- Joins the output of a robot's shoulder gear to the arm above it, and closes the gear's grease space on that side.
- Datum: the gear's output face, z = 0, up positive, on the gear's axis.
- Gear output: 110 mm outside; its flat face starts at 80.4 mm diameter. Sixteen M5 screws on a 100 mm circle come down through the arm and this part into the gear. The fixed gear housing starts at z = -15.
- Arm: a round seat of 118 mm, its floor at z = 10, its mouth at z = 8.
- A fixed plate surrounds the gear up to z = 2, with a bore of 120 mm.
- Carries 304 N m of drive torque at peak and up to 580 N m of tilt, turning at up to 360°/s.
- 400 a year.

The part must centre two neighbours on each other and hold grease, so I make it a solid disc, turned from aluminium 6061 with pilot, recess and seat in one chucking.

It is 10 mm thick, which fills the distance from gear to arm. The outside is 117.96 mm: 0.04 mm of play in the arm's seat, and 1 mm of running gap in the fixed bore. A rim reaches 3 mm down over the gear's 110 mm edge and centres it.

Sixteen 5.5 mm holes pass the screws. Clamped at 7 kN each, they hold 16 × 7,000 × 0.12 × 0.05 = 672 N m by friction, against 304. Tilt adds at most 4 × 580 / (16 × 0.1) = 1.45 kN to one screw.

The groove for an 84 × 2 mm O-ring lies inside the screw circle, so grease can't reach the screw holes. It is 1.5 mm deep and squeezes the cord by a quarter. Anodising protects the surface.

The model, in CadQuery:

```python
"""Output flange. Closes the shoulder gear's output side and carries the arm; z = 0 lies on the gear.

Drawn upside down: +z points down into the gear, and the arm's side lies at z = -10."""

import cadquery as cq

CLEAR = {3: 3.4, 4: 4.5, 5: 5.5, 6: 6.6, 8: 9, 10: 11}
PILOT_PLAY = 0.04
LEAD_IN = 0.5
HAT_OUTPUT_D = 110
HAT_OUTPUT_PCD = 100
HAT_OUTPUT_N = 16
HAT_PILOT = 3
OUTPUT_FLANGE_D = 118
OUTPUT_FLANGE_T = 10
OUTPUT_SEAL = (84, 2, 2.8, 1.5)


def turned(profile):
    """Revolves a half section of (diameter, z) corners about z."""
    return cq.Workplane("XZ").polyline([(d / 2, z) for d, z in profile]).close().revolve(360, (0, 0), (0, 1))


def seal_groove(seal, z, way):
    """Corners of an O-ring's groove in the face at z, from the inside out."""
    middle, width, floor = seal[0] + seal[1], seal[2], z + way * seal[3]
    return [(middle - width, z), (middle - width, floor), (middle + width, floor), (middle + width, z)]


d, c = OUTPUT_FLANGE_D - PILOT_PLAY, LEAD_IN
flange = turned([(0, -OUTPUT_FLANGE_T), (d - 2 * c, -OUTPUT_FLANGE_T), (d, c - OUTPUT_FLANGE_T), (d, HAT_PILOT), (HAT_OUTPUT_D + 2 * c, HAT_PILOT), (HAT_OUTPUT_D, HAT_PILOT - c),
                 (HAT_OUTPUT_D, 0), *seal_groove(OUTPUT_SEAL, 0, -1)[::-1], (0, 0)])
screw_holes = (
    cq.Workplane("XY")
    .polarArray(HAT_OUTPUT_PCD / 2, 180 / HAT_OUTPUT_N, 360, HAT_OUTPUT_N)
    .circle(CLEAR[5] / 2)
    .extrude(-OUTPUT_FLANGE_T)
)

result = flange.cut(screw_holes)
```
